This lid closes a battery case that must stay dry at 100 m, where the sea presses with 1 MPa.

The case's room is 360 by 184 mm with 11 mm corner radii, and a flat rim 19 mm wide surrounds it. The rim holds the O-ring in its own groove, and has ten M5 threads. From the room's centre, x along its length, they lie at (±191, ±103), (±193.5, 0) and (±64.5, ±105.5).

The lid also takes a charging socket at (−160, 68) and a vent plug at (−148, −60), both with 7/16-20 threads. A webbing strap, 25 mm wide, is to be fixed to it, by which one person draws out the battery of about 15 kg.

It faces outward at the side of a tracked rover. Lid, strap and the socket's cap, which stands 28 mm off its seat, must stay within 41 mm of the rim. We build 40 a year.

A flat lid would have to be thick all over, so I mill a thin plate with ribs from 6061-T6 billet.

The plate is 6 mm thick on the rim. A further 2 mm drops into the room with 0.2 mm of play, which locates the lid and makes the loaded area 8 mm thick. Three ribs, 12 mm wide and 26 mm high, cross the short way 115 mm apart, clear of the screws.

Between ribs the plate spans 103 mm: 1 × 103² / (2 × 8²) = 83 MPa. The middle rib carries 115 N/mm over 184 mm, or 487 N m. With its share of plate it sees about 139 MPa, half of the 276 MPa yield.

The ribs stand 32 mm above the rim, which leaves room for the strap. It is screwed to M5 threads in the outer ribs' outward flanks, so no screw hole enters the dry room. The seal side is plain and flat, because the groove is in the case.

The part in build123d (millimetres):

```python
"""Battery lid."""

from functools import cache
from build123d import *

SIGNAL_PORT = 11.11
CLEAR = {3: 3.4, 4: 4.5, 5: 5.5, 6: 6.6, 8: 9, 10: 11}
BATTERY_ROOM = (360, 184, 80)
CASE_CORNER = 11
CASE_RIM = 19
LID_T, LID_PLUG, LID_SCREW_LINE, LID_RIBS, LID_RIB = 6, 2, 13.5, (-115, 0, 115), (12, 26)
BAY_L = 64
BAY_X = (BAY_L - BATTERY_ROOM[0]) / 2
CHARGE_PORT, BATTERY_VENT = (-160, 68), (BAY_X, -60)  # in the lid
HANDLE_Z = 19
HANDLE_X = LID_RIBS[-1] + LID_RIB[0] / 2
DOWN = (Align.CENTER, Align.CENTER, Align.MAX)
X = Vector(1, 0, 0)
Z = Vector(0, 0, 1)


def corners_of(size, z=0, at=(0, 0)):
    return [(at[0] + i * size[0] / 2, at[1] + j * size[1] / 2, z) for i in (-1, 1) for j in (-1, 1)]


def facing(points, out):
    return [Location(Plane(origin=p, z_dir=out)) for p in points]


def holes(points, out, d, depth):
    """Holes, or threads right through, from a face that looks along out."""
    with Locations(*facing(points, out)):
        Cylinder(d / 2, depth, align=DOWN, mode=Mode.SUBTRACT)


def case_outline(room, offset):
    with BuildSketch() as outline:
        RectangleRounded(room[0] + 2 * offset, room[1] + 2 * offset, CASE_CORNER + offset if offset < CASE_RIM else 8)
    return outline.sketch


def lid_screws(room, z):
    """One in each corner, one amid each end, and evenly spaced along the long sides."""
    x, y = room[0] / 2 + LID_SCREW_LINE, room[1] / 2 + LID_SCREW_LINE
    spans = round(2 * x / 125)
    return corners_of((2 * x - 5, 2 * y - 5), z) + [(side * x, 0, z) for side in (1, -1)] + [(x * (2 * k / spans - 1), side * y, z) for k in range(1, spans) for side in (1, -1)]


def case_lid(room):
    with BuildPart() as lid:
        extrude(case_outline(room, CASE_RIM), LID_T)
        extrude(case_outline(room, -0.2), -LID_PLUG)  # register
        holes(lid_screws(room, LID_T), Z, CLEAR[5], LID_T)
    return lid.part


@cache
def make_battery_lid():
    with BuildPart() as lid:
        add(case_lid(BATTERY_ROOM))
        with BuildSketch(Plane.XY.offset(LID_T)), Locations(*[(x, 0) for x in LID_RIBS]):
            SlotOverall(BATTERY_ROOM[1] + 22, LID_RIB[0], rotation=90)
        extrude(amount=LID_RIB[1])
        holes([(*BATTERY_VENT, LID_T), (*CHARGE_PORT, LID_T)], Z, SIGNAL_PORT, LID_T + LID_PLUG)
        for side in (1, -1):
            holes([(side * HANDLE_X, 0, HANDLE_Z)], X * side, 5, LID_RIB[0])
    return lid.part


result = make_battery_lid()
```
